Inside a robot's fogger an axial fan blows air down a round duct. This part holds the fan's motor in the middle; 100 a year. Distances are downstream from the upstream rib's face, mm.

- Duct: 130 bore, in two half shells, with ribs leaving 34.4 between them.
- Motor: 42 across, 66 long, 0.4 kg, two M4 threads 29 apart. Its mounting face is at 4.2 and its body points downstream.
- Impeller: ends 3.8 upstream of the rib's face. Its shaft needs an 18 mm opening.
- Two 3.5 × 13 tapping screws enter radially through one shell at 24.2, 72° apart. Round each, the shell has a pad inside, 0.2 high.
- A key in the other shell, opposite the first screw, is 8 wide, 2.5 high and 8.2 long.
- Peak torque is 0.4 Nm and top speed 14,000 rpm; the motor runs hot.
- Air should leave with little swirl.

The motor has to stand in the airstream, so its supports can also straighten the air: five flat vanes, 2.5 mm thick and 34 mm long, join a motor cup to an outer ring. Printing PA12 powder makes ring, vanes and cup in one piece, which would otherwise need a mould with cores.

The ring is 129.6 mm outside, 0.2 mm clear of the duct all round except at the two pads, onto which the screws draw it, with a 2.5 mm wall. A notch, 8.4 mm wide, fits the key and stops it turning. The two screw bosses sit on two of the vanes, which lie 72° apart anyway, so the screws bite about 10 mm deep and block little more air.

The cup has a 4 mm floor with two 4.5 mm screw holes and a rim that centres the motor over 10 mm. The rest of the motor stays bare in the airflow for cooling. Its case may still reach an estimated 120 °C, which is hot for nylon under screw load and must be measured on the first one.

CAD program (CadQuery, mm):

```python
"""Vane ring. x runs downstream along the duct's axis; the upstream rib's face is at x = -50.2."""

import cadquery as cq

BODY_R = 68
SHELL_WALL = 3
VANE_X = (-50, -16)
MOTOR_D = 42
MOTOR_SCREW_Y = 14.5
VANE_SCREW_X, VANE_SCREW_ANGLES, VANE_PLAY = -26, (-90, -18), 0.2  # two screws draw the vane ring onto pads in the shell that they pass through
CLEAR = {3: 3.4, 4: 4.5, 5: 5.5, 6: 6.6, 8: 9.0}
SIDES = (-1, 1)

DUCT_R = BODY_R - SHELL_WALL
VANE_SEAT_R = BODY_R - 0.5


def radial_pin(angle, diameter, z, length):
    """A cylinder on a vane screw's axis, from radius z outwards."""
    pin = cq.Workplane("XY", origin=(VANE_SCREW_X, 0, z)).circle(diameter / 2).extrude(length)
    return pin.rotate((0, 0, 0), (1, 0, 0), angle)


start, end = VANE_X
upstream = cq.Workplane("YZ", origin=(start, 0, 0))

ring = upstream.circle(DUCT_R - VANE_PLAY).circle(DUCT_R - 2.7).extrude(end - start)
motor_cup = (
    cq.Workplane("XY")
    .polyline([(start, 9), (start, 24), (start + 14, 24), (start + 14, MOTOR_D / 2 + 0.2), (start + 4, MOTOR_D / 2 + 0.2), (start + 4, 9)])
    .close()
    .revolve(360, (0, 0, 0), (1, 0, 0))
)
vanes = (
    cq.Workplane("YZ", origin=(start, 0, 0))
    .polarArray(43, 0, 360, 5)
    .rect(41, 2.5)
    .extrude(end - start)
)
ring = ring.union(vanes).union(motor_cup)

for angle in VANE_SCREW_ANGLES:
    ring = ring.union(radial_pin(angle, 8, VANE_SEAT_R - 16, 12.5))
for angle in VANE_SCREW_ANGLES:
    ring = ring.cut(radial_pin(angle, 2.8, VANE_SEAT_R - 14.5, 14.5))

# notch for the shells' key
notch = cq.Workplane("XY").box(9.3, 5, 8.4, centered=(False, False, True)).translate((start - 1, -DUCT_R - 1, 0))
ring = ring.cut(notch)

motor_screws = (
    cq.Workplane("YZ", origin=(start, 0, 0))
    .pushPoints([(side * MOTOR_SCREW_Y, 0) for side in SIDES])
    .circle(CLEAR[4] / 2)
    .extrude(4)
)
result = ring.cut(motor_screws)
```
